Forearm supports on a standing trainer plug into two upright sleeves. This piece holds the sleeves on top of a drive housing. Datum: the rear sleeve's axis, at the housing lid.

- The sleeves are 28 mm in diameter and stand at 0 and 221 mm forward. They continue 52 mm down through the lid.
- Four tapped M6 holes in a plate under the lid lie at 75 and 145 mm forward, 20 mm either side of the sleeves' line.
- The lid reaches 28 mm behind the datum, 274 mm ahead, 60 mm inward and 65 mm outward, where a column rises.
- Downward load: 600 N from the forearm.
- In a fall, a belt pulls inward with 860 N, 64 mm ahead of the datum and 181 mm above it.
- Indoors, wiped with disinfectant. 400 a year.

The belt decides this piece. Its pull gives 860 N × 181 mm = 156 N m sideways. The rear sleeve is nearer and takes 71% of it, 111 N m, which twists the plate between that sleeve and the screws.

A flat plate 84 mm wide and 5 mm thick then sees about 160 MPa of shear. S235 would yield near 136 MPa, so I use S355, which holds to about 205 MPa. This leaves out any help from the lid below.

The plate is 266 mm long and reaches past both sleeves, so each is welded all round. The sleeves pass through 28.2 mm holes, which also locate them for welding. The four screw holes are 6.6 mm.

The outline is laser-cut with 14 mm corners, as hands and clothes brush past it. At this size it can be tumbled to break its edges. It is powder-coated after welding.

The model, in CadQuery:

```python
"""Rest base.

x is forward and z up from the lid; the origin lies on the sleeves' line, 160 mm ahead of the rear sleeve's axis.
"""

import cadquery as cq

BOTH = (-1, 1)
CLEAR = {3: 3.4, 4: 4.5, 5: 5.5, 6: 6.6, 8: 9, 10: 11}
PLAY = 0.2
REST_POSTS = (-160, 61)
REST_BASE_T, REST_BASE_X, REST_BASE_W = 5, (-182, 84), 84
REST_SCREWS = [(x, e * 20) for x in (-85, -15) for e in BOTH]
SLEEVE_D = 28


def make_rest_base():
    rear, front = REST_BASE_X
    return (
        cq.Workplane("XY")
        .center((rear + front) / 2, 0)
        .rect(front - rear, REST_BASE_W)
        .extrude(REST_BASE_T)
        .edges("|Z")
        .fillet(14)
        .cut(
            cq.Workplane("XY")
            .pushPoints([(x, 0) for x in REST_POSTS])
            .circle((SLEEVE_D + PLAY) / 2)
            .extrude(REST_BASE_T)
        )
        .cut(
            cq.Workplane("XY")
            .pushPoints(REST_SCREWS)
            .circle(CLEAR[6] / 2)
            .extrude(REST_BASE_T)
        )
    )


result = make_rest_base()
```
